Four of these carry a folding clothes rack on tiled or wooden floors, so we need 400,000 a year.

Each closes the lower end of a steel leg: a tube 20 × 12 mm outside, corner radius 4 mm, wall 0.4 mm. Its welded bore varies slightly in size. In use the leg slopes at 44° to the floor, in the plane of its 20 mm width. Measured from the tube's end, the floor meets the leg's axis 18 mm further on.

A foot carries 36 N, or 72 N when the rack rocks on two legs. As the rack is opened or folded, the feet slide across the floor; they must not scratch it or stick. Floors may be wet. Fitting is by pushing in, with no glue, and the foot must stay on when the rack is lifted.

Sliding on floors without scratching them calls for a soft, slippery plastic, and HDPE is both, as well as indifferent to water. The foot is injection moulded.

The sole is cut at 44° to the leg's axis, so it lies flat when the rack stands open. It measures about 29 × 12 mm before its edges are rounded by 1 mm, and even 72 N presses on it with only about 0.3 MPa. The rounded edge also helps it ride over tile joints.

Above the sole, the body stands 0.3 mm proud of the tube and covers its sawn edge. An 11 mm plug goes into the leg with 0.1 mm of room all round. Six ribs with ramped ends grip the bore by 0.25 mm across and crush to suit each tube.

The inside is cored out, following the slant, to leave a 2.2 mm sole. A solid block would cool slowly and sink.

The model, in CadQuery:

```python
"""Foot, drawn upside down: z = 0 is at the end of the leg's tube, and z points out of the leg, toward the floor."""

from math import cos, radians, sin, tan
import cadquery as cq

TUBE_W, TUBE_T, TUBE_R = 20, 12, 4
TUBE_WALL = 0.4
ANGLE = 44  # of the leg to the floor when the rack stands open
DRAFT = 0.5
GRIP = 0.25
RIB_W, RIB_L, RAMP, RAMP_ANGLE, PLAY = 1.6, 9, 1.5, 12, 0.1  # the plug's ribs, and its room all round
SOLE = 2.2
CAP_RIM = 0.3
PLUG_L, PLUG_WALL, RIB_Y = 11, 1.6, 4  # the plug, and its side ribs' distance from the middle
FOOT_L, TOE_R = 18, 1
SIN = sin(radians(ANGLE))
COS = cos(radians(ANGLE))
SOLE_PLANE = cq.Plane((0, 0, FOOT_L), (1, 0, 0), (0, -COS, SIN))  # lies on the floor when the rack is locked


def section(inset=0):
    """The outline of the frame tube, set in all round."""
    return (
        cq.Sketch()
        .rect(TUBE_T - 2 * inset, TUBE_W - 2 * inset)
        .vertices()
        .fillet(TUBE_R - inset)
    )


def plug_shank():
    """The plug that goes into the leg, below z = 0: six ribs with ramped ends grip the tube's bore."""
    sink = TUBE_WALL + (RIB_W - GRIP) / 2
    tip = RIB_W - 2 * RAMP * tan(radians(RAMP_ANGLE))
    rib = (
        cq.Workplane("XY")
        .rect(RIB_W, RIB_W)
        .extrude(RAMP - RIB_L)
        .faces("<Z")
        .workplane()
        .rect(RIB_W, RIB_W)
        .workplane(offset=RAMP)
        .rect(tip, tip)
        .loft(ruled=True)
    )
    x, y = TUBE_T / 2 - sink, TUBE_W / 2 - sink
    shank = (
        cq.Workplane(cq.Plane((0, 0, 0), (1, 0, 0), (0, 0, -1)))
        .placeSketch(section(TUBE_WALL + PLAY))
        .extrude(PLUG_L, taper=DRAFT)
    )
    for px, py in [(x, RIB_Y), (x, -RIB_Y), (-x, RIB_Y), (-x, -RIB_Y), (0, y), (0, -y)]:
        shank = shank.union(rib.translate((px, py, 0)))
    return shank


def plug_core(height):
    return (
        cq.Workplane("XY", origin=(0, 0, -PLUG_L))
        .placeSketch(section(TUBE_WALL + PLAY + PLUG_WALL))
        .extrude(PLUG_L + height, taper=DRAFT)
    )


def beyond_sole(offset=0):
    """All that lies past the sole plane, moved along its normal by offset."""
    return (
        cq.Workplane(SOLE_PLANE)
        .workplane(offset=offset)
        .rect(6 * FOOT_L, 6 * FOOT_L)
        .extrude(4 * FOOT_L)
    )


def foot_core():
    return plug_core(2 * FOOT_L).cut(beyond_sole(-SOLE))


foot = (
    cq.Workplane("XY")
    .placeSketch(section(-CAP_RIM))
    .extrude(2 * FOOT_L, taper=DRAFT)
    .cut(beyond_sole())
    .faces(cq.selectors.DirectionMinMaxSelector(SOLE_PLANE.zDir))
    .edges()
    .fillet(TOE_R)
    .union(plug_shank())
    .cut(foot_core())
)

result = foot
```
